This piece turns a tendon's pull into the bending of a robot finger's middle joint; 1,000 a year. Datum: joint axis along x, y toward the palm side, z along the link that it moves.

It turns on a 2 mm pin fixed in it, in a slot 5.2 mm wide, between bushes 4.7 mm apart. The joint bends 90°, and must then stop on the slot's floor, 5.8 mm below the axis. A 0.6 mm cord arrives in the mid-plane in front of the pin, with up to 200 N, and needs a lever of about 5.5 mm. Its spliced eye is to be released from the side.

A steel strip 1 mm thick also runs in the mid-plane. Its lower end turns on a 2 mm pin that crosses the whole slot, and circles the axis at 4 mm, from (y, z) = (-1.8, 3.6) when straight to (-3.6, -1.8) when bent. The upper link is nylon, in two halves, with a slanted end face at z = 8.5 + 0.53 y and an M1.6 screw crossing at (-3.6, 10.2).

Cord and strip share the mid-plane, so the tongue is two 1.5 mm cheeks with a 1.5 mm slot between them. The cheeks are joined by a drum in front of the pin and a web behind the strip. They clear the strip's own pin by 0.3 mm. The drum's 5.2 mm radius plus half a cord gives the 5.5 mm lever. Near full bend the cord runs straight to its pin, and the lever falls to about 4.5 mm.

At 200 N the torque is 1.1 N m. The cheeks are 6.3 mm deep at the anchor's hole, and see about 60 MPa there. Nylon would yield, so it is 7075 aluminium, milled and hard anodised where the cord slides.

An M2.5 thread in one cheek takes the anchor pin, which unscrews from the side. At 4.5 mm thick, the tongue has 0.1 mm of float at each bush. Its front edge lies 5.8 mm from the axis, and lands flat on the slot's floor at 90°.

The tang ends 19 mm from the axis, about 9 mm inside the nylon, and the M1.6 screw passes through it. A 4 mm hole lightens it and keys the adhesive.

CAD program (OpenSCAD, mm):

```openscad
// Middle tongue.

$fn = 96;

EPS = 0.01;
TONGUE = 2.25;
SLOT = 2.6;
GAP = 0.75;
TONGUE_R = 5.8;
TONGUE_HUB = 2.7;
MIDDLE_SCREWS = [[-3.6, 10.2], [-3.7, 20.9]];
SCREW_HOLE = 1.8;
// The two lowest corners lie below the hub's middle, where the tang is trimmed.
TANG = [[TONGUE_R, -3], [TONGUE_R, 12], [4.4, 13.4], [4.4, 19], [1, 19], [1, 12.6], [-5.6, 12.6], [-5.6, 8], [-3, 8], [-0.5, 5.4], [-0.5, -3]];
TANG_HOLES = [[4, [1.8, 9.4]]];
TONGUE_FILLET = 1.3;
TONGUE_SLOT = [-2.3, 2.6, 2.9];  // floor, end, sawn
TONGUE_SAW = 12;
PIN_FIT = 1.98;
LEAD_IN = 0.3;
DRUM_R = 5.2;
DRUM_BACK = 1.5;
DRUM_START = -25;
DRUM_TOP = [4.4, 60, 1.5];  // distance, angle, rounding
DRUM_ANCHOR = [2.6, 4.4];
ANCHOR_THREAD = 2.5;
ANCHOR_CORE = 2.05;


function polar(r, degrees) = [r * cos(degrees), r * sin(degrees)];

module block(u0, u1, v0, v1) {
    translate([u0, v0]) square([u1 - u0, v1 - v0]);
}

module disc(d, centre = [0, 0]) {
    translate(centre) circle(d = d);
}

module sector(r, start, end) {
    steps = 20;
    polygon([[0, 0], for (i = [0:steps]) polar(r, start + (end - start) * i / steps)]);
}

// Extrudes a profile in (y, z).
module along_x(x0, x1) {
    rotate([90, 0, 90])
        translate([0, 0, x0])
            linear_extrude(x1 - x0) children();
}

// Chamfers both mouths of a bore along x.
module lead_in(d) {
    for (side = [0, 1])
        mirror([side, 0, 0])
            translate([-TONGUE - EPS, 0, 0])
                rotate([90, 0, 90])
                    cylinder(h = LEAD_IN + 2 * EPS, r1 = d / 2 + LEAD_IN + EPS, r2 = d / 2 - EPS);
}

module tang() {
    intersection() {
        // Rounds the outer corners.
        offset(r = TONGUE_FILLET) offset(delta = -TONGUE_FILLET) polygon(TANG);
        block(-9, 9, 0, 20);
    }
}

module tongue_outline() {
    // Fillets the inner corners.
    offset(r = -TONGUE_FILLET) offset(delta = TONGUE_FILLET) {
        disc(2 * TONGUE_HUB);
        sector(TONGUE_R, DRUM_START, 0);
        tang();
    }
}

// The middle joint's tendon winds on it between the tongue's cheeks, and leaves over its rounded top for the anchor pin.
module drum_outline() {
    distance = DRUM_TOP[0];
    angle = DRUM_TOP[1];
    rounding = DRUM_TOP[2];
    intersection() {
        offset(r = rounding) offset(delta = -rounding)
            intersection() {
                disc(2 * DRUM_R);
                rotate(angle) block(-9, distance, -9, 9);
            }
        block(DRUM_BACK, 9, -9, 9);
    }
}

module slot_outline() {
    floor_u = TONGUE_SLOT[0];
    end = TONGUE_SLOT[1];
    sawn = TONGUE_SLOT[2];
    difference() {
        block(-9, 9, -9, end);
        drum_outline();
    }
    block(floor_u, 9, end, 20);
    disc(TONGUE_SAW, [DRUM_BACK - TONGUE_SAW / 2, sawn]);
}


difference() {
    along_x(-TONGUE, TONGUE) tongue_outline();
    along_x(-GAP, GAP) slot_outline();
    along_x(-SLOT, SLOT) {
        disc(PIN_FIT);
        disc(ANCHOR_CORE, DRUM_ANCHOR);
        disc(SCREW_HOLE, MIDDLE_SCREWS[0]);
    }
    along_x(-SLOT, 0) disc(ANCHOR_THREAD, DRUM_ANCHOR);
    along_x(-SLOT, SLOT)
        for (hole = TANG_HOLES) disc(hole[0], hole[1]);
    lead_in(PIN_FIT);
}
```
